This part lies between a live circuit board (up to 400 V) and the earthed bottom plate of a power module, and closes the sides below the module's walls. Datum: x from the case's rear, y from its centreline, z from the plate's top face.

- The plate is 72 mm wide and flat from x = 17.5 to 208.4.
- The board reaches y = ±34.5, its underside is at z = 4.6, and solder tails hang to z = 3.4.
- Forward of x = 24.5 the walls' lower edges are at z = 7.2, flush with the plate's sides. Behind that the wall at +y steps up to z = 11.2; the one at -y steps up only behind x = 18.5, to 9.7.
- Six plate tabs carry the board, on both sides at x = 38.5, 102.5 and 181.5. Each runs from 3.4 behind to 5.4 ahead of that, at y = 27.8 to 36, up to z = 4.6.
- A fan passes through from x = 189.2 forward, y = -31 to 9.
- For location, the plate's edge at y = -36 has a notch 1.4 deep, x = 197.3 to 207.2, through 0.8 mm.
- It must not feed a flame. 100,000 a year.

The part has to insulate, close two sides and fit round seven obstacles. A flat film could insulate but not close the sides, so this is one injection moulding in flame-retardant polycarbonate (PC V0).

The floor is 1.4 mm thick, which leaves 2 mm of air under the solder tails. A rim on each side rises 7.2 mm to meet the wall. It is about 1.3 mm thick at the floor and 1.2 at the top, with half a degree of draft, and stands 0.2 mm clear of the board. The ends stay open. At the rear, where the wall at +y steps up, a rim of 7.2 mm would stop 4 mm short of it. There, from x = 17.5 to 23.8, it rises to z = 11.2, where it is 1.1 mm thick. Ahead of this, a slit of up to 0.8 mm stays open as play for the wall's step. The wall at -y steps up only over the rim's last 1 mm, which is left open.

At each tab a window cuts through the floor and the lower 5 mm of the rim. The 2.2 mm of rim above it carries on unbroken, so the side stays in one piece. The tab's bend starts 5.4 mm ahead of the tab's x. A window that ended at 5.2 would leave the floor's edge riding 0.03 mm up the bend, so the window runs to 5.6. The fan's opening clears it by at least 0.2 mm behind and 0.4 mm at the sides.

One lug, 9.5 × 1.2 mm and 0.8 mm deep, drops into the plate's notch with 0.2 mm of play at each end. It ends level with the plate's underside.

CAD program (CadQuery, mm):

```python
"""Tray. x and y are the brief's; z = 0 lies 1.8 mm below the plate's top face."""

import math
import cadquery as cq

LENGTH = 210
HALF = 36
PLATE_Z, PLATE_T = 1, 0.8
FLOOR, FRONT = PLATE_Z + PLATE_T, LENGTH - PLATE_T
BOARD_Z = 6.4
PLAY = 0.1
WALL_Z = 9
FAR_STEP = (24, 13)  # behind this x, the lower edge of the wall at +y is at this z
SCREW_X = (40, 104, 183)
FOOT_X = tuple(x - 1.5 for x in SCREW_X)
FOOT_Y = 31.3
FOOT_SCREWS = [(x, s * FOOT_Y) for s in (-1, 1) for x in FOOT_X]
TRAY_X = 17.5
TRAY_T = 1.2
TRAY_FLOOR = 1.4
LUG_X = (197.5, 207)
TAB_Y, TAB_BACK, TAB_FLAT = 27.8, 3.4, 3  # the bottom plate's raised tabs, about their screws
TAB_ROOT = TAB_FLAT + 3 * PLATE_T
FAN_T = 20
FAN_X = FRONT - FAN_T
FAN_Y = -11
WELL_X, WELL_Y = FAN_X - 0.3, (FAN_Y - 20.5, FAN_Y + 20.5)  # where the fan sinks into tray and bottom plate
DRAFT = 1


def rect(x0, x1, y0, y1):
    """A rectangle at the tray's underside, given by its sides."""
    return (
        cq.Workplane("XY", origin=(0, 0, FLOOR))
        .center((x0 + x1) / 2, (y0 + y1) / 2)
        .rect(abs(x1 - x0), abs(y1 - y0))
    )


def tray_windows():
    """The tray's openings for the fan and for the bottom plate's tabs, which its rim clears."""
    height = BOARD_Z + 0.4 - FLOOR
    windows = rect(WELL_X, LENGTH, *WELL_Y).extrude(height, taper=3 * DRAFT)
    for x, y in FOOT_SCREWS:
        window = rect(
            x - TAB_BACK - 0.5, x + TAB_ROOT + 0.2, math.copysign(TAB_Y - 0.5, y), math.copysign(HALF + 1, y)
        )
        windows = windows.union(window.extrude(height, taper=3 * DRAFT))
    return windows


end = FRONT - PLATE_T
inner = HALF - TRAY_T - PLAY
spread = FAR_STEP[1] * math.tan(math.radians(DRAFT / 2))
trough = (
    cq.Workplane("YZ", origin=(0, 0, FLOOR + TRAY_FLOOR))
    .polyline([(-inner, 0), (inner, 0), (inner + spread, FAR_STEP[1]), (-inner - spread, FAR_STEP[1])])
    .close()
    .extrude(LENGTH)
)

result = (
    rect(TRAY_X, end, -HALF, HALF)
    .extrude(WALL_Z - FLOOR, taper=DRAFT / 2)
    # The rim at +y rises to the wall's step
    .union(rect(TRAY_X, FAR_STEP[0] - 2 * PLAY, 0, HALF).extrude(FAR_STEP[1] - FLOOR, taper=DRAFT / 2))
    .cut(trough)
    .cut(tray_windows())
    .union(rect(*LUG_X, -HALF, TRAY_T - HALF).extrude(-PLATE_T))
)
```
